- One sheet of the 35 mm long stator stack of a servo motor with twelve coils and a ten-pole rotor, turning at up to 6000 rpm.
- Datum: motor axis, with one coil centred at the top.
- Outside: an aluminium housing with a 55 mm bore must still grip the stack at 95 °C and 4.45 N m.
- Inside: a rotor of 31.8 mm turns, and a 32 mm bearing must pass during assembly.
- Each coil has 65 turns of 0.5 mm wire. Finished coils lie 0.5 mm apart, yet the winding machine must reach round each one.
- End insulators locate by a 1.1 mm peg behind each coil, 25.2 from the axis.
- A 2 mm pin in the housing reaches in at the top to 26.7 from the axis and guides the stack.
- 10 million sheets a year.

Ten poles at 6000 rpm mean 500 Hz, so the sheet is 0.35 mm thick; at 0.5 mm the eddy loss would double. Ten million a year call for a progressive die, with varnish-coated strip that bonds into a stack.

A needle can't pass between coils 0.5 mm apart. So the yoke is sheared behind each slot down to a 0.6 mm hinge, and right through behind one. The stack opens into a chain for winding and closes again.

Each hinged cut ends in a 0.4 mm relief along its hinge. That leaves 1.88 mm of iron across the joint. A tooth is 4 mm wide and sends half its flux each way, so the joint is only slightly tighter than the tooth. The open joint has a rim notch that leaves the same 1.88 mm.

The rim is 55.08 mm, for a shrink fit of 0.08 mm, half of which remains at 95 °C. The bore is 32.5 mm, to pass the bearing. Peg holes are 1.2 mm, and a 2.2 mm groove takes the guide pin.

The model, in FreeCAD:

```python
"""Stator lamination."""

import math
import FreeCAD as App
import Part
from FreeCAD import Vector

TEETH, OPEN_JOINT = 12, 8
HINGE_T, HINGE_L, HINGE_RELIEF, JOINT_CUT = 0.6, 1.6, 0.4, 0.02  # the cuts are sheared, and close up in the housing
OPEN_NOTCH = (2.4, 1.2)  # length and width of its punch, which bites as deep into the rim as a hinge's relief is wide
STATOR_OD, STATOR_BORE = 55, 32.5
SHRINK_FIT = 0.08  # 0.04 of it is left in a frame at 95 C, and the tightest and loosest pairs let go at 185 and 115 C
STATOR_SHEET = 0.35
TOOTH_W, TOOTH_TIP, TOOTH_ROOT = 4, 17.2, 24.4  # width; axis to the back of its tip, and to the yoke
SLOT_MOUTH, SLOT_CORNER = 2.8, 0.3
PEG_R = 25.2
PEG_HOLE = 1.2
GUIDE_GROOVE = (2.2, 26.5)

Z_AXIS = Vector(0, 0, 1)
PUNCH_Z, PUNCH_H = -STATOR_SHEET, 3 * STATOR_SHEET  # punches stand out on both sides of the sheet


def slope(angle):
    return math.tan(math.radians(angle))


def polar(radius, angle):
    return radius * math.cos(math.radians(angle)), radius * math.sin(math.radians(angle))


def punch(wire):
    return Part.Face(wire).extrude(Z_AXIS * PUNCH_H)


def polygon_punch(points):
    corners = [Vector(x, y, PUNCH_Z) for x, y in points]
    return punch(Part.makePolygon(corners + corners[:1]))


def upright_edges(shape):
    return [e for e in shape.Edges if e.BoundBox.ZLength > PUNCH_H / 2]


def turned(shape, angle):
    return shape.rotated(Vector(0, 0, 0), Z_AXIS, angle)


HALF_PITCH = 180 / TEETH
PEG_PLACES = [polar(PEG_R, 360 / TEETH * k) for k in range(TEETH)]
SLOT_ANGLES = [(2 * k + 1) * HALF_PITCH for k in range(TEETH)]
RIM_R = (STATOR_OD + SHRINK_FIT) / 2
RELIEF_R = RIM_R - HINGE_T - HINGE_RELIEF / 2
JOINT_ENDS = [RIM_R - HINGE_RELIEF / 2 if k == OPEN_JOINT else RELIEF_R for k in range(TEETH)]


def beside_tooth(out, across):
    """A point given along and across a tooth, in the frame of the slot next to it."""
    c, s = polar(1, HALF_PITCH)
    return out * c + across * s, across * c - out * s


def both_sides(points):
    return points + [(x, -y) for x, y in reversed(points) if abs(y) > 1e-6]


def slot_back(out):
    return out / math.cos(math.radians(HALF_PITCH)), 0


def stator_slot():
    """One slot, on the x axis, open to the bore."""
    mouth = TOOTH_TIP * slope(HALF_PITCH) - SLOT_MOUTH / 2 / math.cos(math.radians(HALF_PITCH))
    side = [(STATOR_BORE / 2 - 1, -SLOT_MOUTH / 2), beside_tooth(TOOTH_TIP, mouth), beside_tooth(TOOTH_TIP, TOOTH_W / 2), beside_tooth(TOOTH_ROOT, TOOTH_W / 2), slot_back(TOOTH_ROOT)]
    slot = polygon_punch(both_sides(side))
    corners = [e for e in upright_edges(slot) if abs(e.CenterOfMass.y) > SLOT_MOUTH / 2 + 0.1]
    return slot.makeFillet(SLOT_CORNER, corners)


def stator_rim():
    width, floor = GUIDE_GROOVE
    # the seam of the cylinder is turned into the groove
    rim = turned(Part.makeCylinder(RIM_R, STATOR_SHEET), 90)
    groove = Part.makeBox(width, 2 * width, PUNCH_H, Vector(-width / 2, floor, PUNCH_Z))
    return rim.cut(groove.makeFillet(SLOT_CORNER, upright_edges(groove)))


def hinge_reliefs():
    """Where the cuts through the yoke end: a narrow slot along each hinge, and a notch that leaves the open joint as much iron."""
    reliefs = []
    for k, angle in enumerate(SLOT_ANGLES):
        length, width = OPEN_NOTCH if k == OPEN_JOINT else (HINGE_L, HINGE_RELIEF)
        middle = JOINT_ENDS[k] + (width - HINGE_RELIEF) / 2
        inner, outer = middle - width / 2, middle + width / 2
        straight = (length - width) / 2
        a = Vector(outer, -straight, PUNCH_Z)
        b = Vector(outer, straight, PUNCH_Z)
        c = Vector(inner, straight, PUNCH_Z)
        d = Vector(inner, -straight, PUNCH_Z)
        outline = Part.Wire([
            Part.LineSegment(a, b).toShape(),
            Part.Arc(b, Vector(middle, length / 2, PUNCH_Z), c).toShape(),
            Part.LineSegment(c, d).toShape(),
            Part.Arc(d, Vector(middle, -length / 2, PUNCH_Z), a).toShape(),
        ])
        reliefs.append(turned(punch(outline), angle))
    return reliefs


# the seam of the bore is turned into a slot's mouth
bore = turned(Part.makeCylinder(STATOR_BORE / 2, PUNCH_H, Vector(0, 0, PUNCH_Z)), HALF_PITCH)
lamination = stator_rim().cut(bore)

slot = stator_slot()
cuts = [turned(slot, angle) for angle in SLOT_ANGLES]
cuts += [Part.makeCylinder(PEG_HOLE / 2, PUNCH_H, Vector(x, y, PUNCH_Z)) for x, y in PEG_PLACES]
cuts += hinge_reliefs()
for end, angle in zip(JOINT_ENDS, SLOT_ANGLES):
    # each joint starts inside its slot
    joint = Part.makeBox(end - TOOTH_TIP, JOINT_CUT, PUNCH_H, Vector(TOOTH_TIP, -JOINT_CUT / 2, PUNCH_Z))
    cuts.append(turned(joint, angle))

result = lamination.cut(cuts)
Part.show(result)
```
